A short cable conduit hangs in a loop between a robot's horizontal arm and its vertical ram. One design should hold both ends, as stock for dealers is kept small; 400 a year.

- Each place has two M4 threads, 33 mm apart in a level line, in a flat profile side.
- On the arm, an open cable duct runs along the line, its edge 6.5 mm above the threads' centres. It must stay open.
- On the ram, the threads lie on either side of a duct, and the conduit hangs past the profile's edge.
- In both places the conduit's axis is upright, 25 mm from the nearer thread along the line.
- Gland: M25 thread, eight-sided nut 30 mm across flats, pointing down.
- The conduit is 21.2 mm thick and must pass at least 5 mm clear of a plate that stands 2 mm proud of the profile's side.
- The loop flexes at every stroke.

Both places share the thread spacing and the distance to the conduit, so one shape can serve: a small angle with a tail. The tail carries the screws at 25 and 58 mm from the gland's axis. It is only 12 mm high, so on the arm it stops 0.5 mm short of the duct; on the ram it bridges the duct.

The gland stands 22 mm out from the profile. The conduit then clears the proud plate by 22 - 10.6 - 2 = 9.4 mm, and the gland's nut stays off the bend. The shelf lies 24 mm below the screws and is 34 mm wide. It leaves 4.4 mm of sheet round the 25.2 mm hole, and its outer corners are rounded to 15 mm.

It is 2.5 mm mild steel, laser-cut, bent once and zinc-plated. No tool is needed. The screws alone locate it, which is enough for a flexible conduit.

The model, in build123d:

```python
"""Loop bracket. One holds each end of the conduit. x points away from the profile, y up, and z from the gland toward the screws.
The origin lies on the profile's side, level with the screws and 22 behind the gland's axis."""

from dataclasses import dataclass
from build123d import *

CLEARANCE = {3: 3.4, 4: 4.5, 5: 5.5, 6: 6.6}
BRAKE_POWER_D = 8
ENCODER_D = 6.5
THIN_D = 4
SHEET_T, SHEET_R = 2.5, 2.5
PANEL_PLAY = 0.2
SIDE_SCREW_EDGE = 6
LOOP_SCREWS, LOOP_DROP, LOOP_OUT, LOOP_HALF, LOOP_R = (25, 58), 24, 22, 17, 15  # loop bracket: its screws from its gland


@dataclass(frozen=True)
class Gland:
    """A conduit gland with a metric thread of 1.5 pitch, whose insert grips each cable."""

    thread: float
    stub: float  # length of the thread
    flats: float
    length: float  # below the sheet
    conduit: float
    cables: dict  # x, y and diameter of each


Z_GLAND = Gland(thread=25, stub=11, flats=28, length=33, conduit=21.2, cables={
    "Z power": (0, -5, BRAKE_POWER_D), "Z encoder": (-4, 3, ENCODER_D), "Z sensor": (6.5, -1.5, THIN_D), "Tool": (3.5, 3, THIN_D), "Air": (1, 7.5, THIN_D)})
PLUS_X = (1, 0, 0)
PLUS_Y = (0, 1, 0)


def facing(way, points):
    """Places whose z points that way."""
    return [Location(Plane(origin=p, z_dir=way)) for p in points]


class Bore(BasePartObject):
    """A hole down from each place, in steps of (diameter, depth), with a chamfer at its mouth."""

    def __init__(self, *steps, lead_in=0):
        mouth = steps[0][0] / 2
        solids = [Solid.make_cylinder(d / 2, depth, Plane(origin=(0, 0, -depth))) for d, depth in steps]
        if lead_in:
            solids.append(Solid.make_cone(mouth, mouth + lead_in, lead_in, Plane(origin=(0, 0, -lead_in))))
        super().__init__(solids[0].fuse(*solids[1:]) if solids[1:] else solids[0], mode=Mode.SUBTRACT)


def bent_strip(points, t, r):
    """The edge view of a sheet whose middle runs through these points, with inner bend radius r."""
    with BuildSketch() as section:
        with BuildLine():
            FilletPolyline(*points, radius=r + t / 2)
        trace(line_width=t)
    return section.sketch


shelf = -LOOP_DROP - SHEET_T / 2
with BuildPart() as bracket:
    extrude(bent_strip([(SHEET_T / 2, SIDE_SCREW_EDGE), (SHEET_T / 2, shelf), (LOOP_OUT + LOOP_HALF, shelf)], SHEET_T, SHEET_R), LOOP_HALF, both=True)
    fillet(bracket.edges().filter_by(Axis.Y).group_by(Axis.X)[-1], LOOP_R)
    Box(SHEET_T, 2 * SIDE_SCREW_EDGE, LOOP_SCREWS[-1] + SIDE_SCREW_EDGE, align=(Align.MIN, Align.CENTER, Align.MIN))
    with Locations(*facing(PLUS_X, [(SHEET_T, 0, z) for z in LOOP_SCREWS])):
        Bore((CLEARANCE[4], SHEET_T))
    with Locations(*facing(PLUS_Y, [(LOOP_OUT, -LOOP_DROP, 0)])):
        Bore((Z_GLAND.thread + PANEL_PLAY, SHEET_T))

result = bracket.part
```
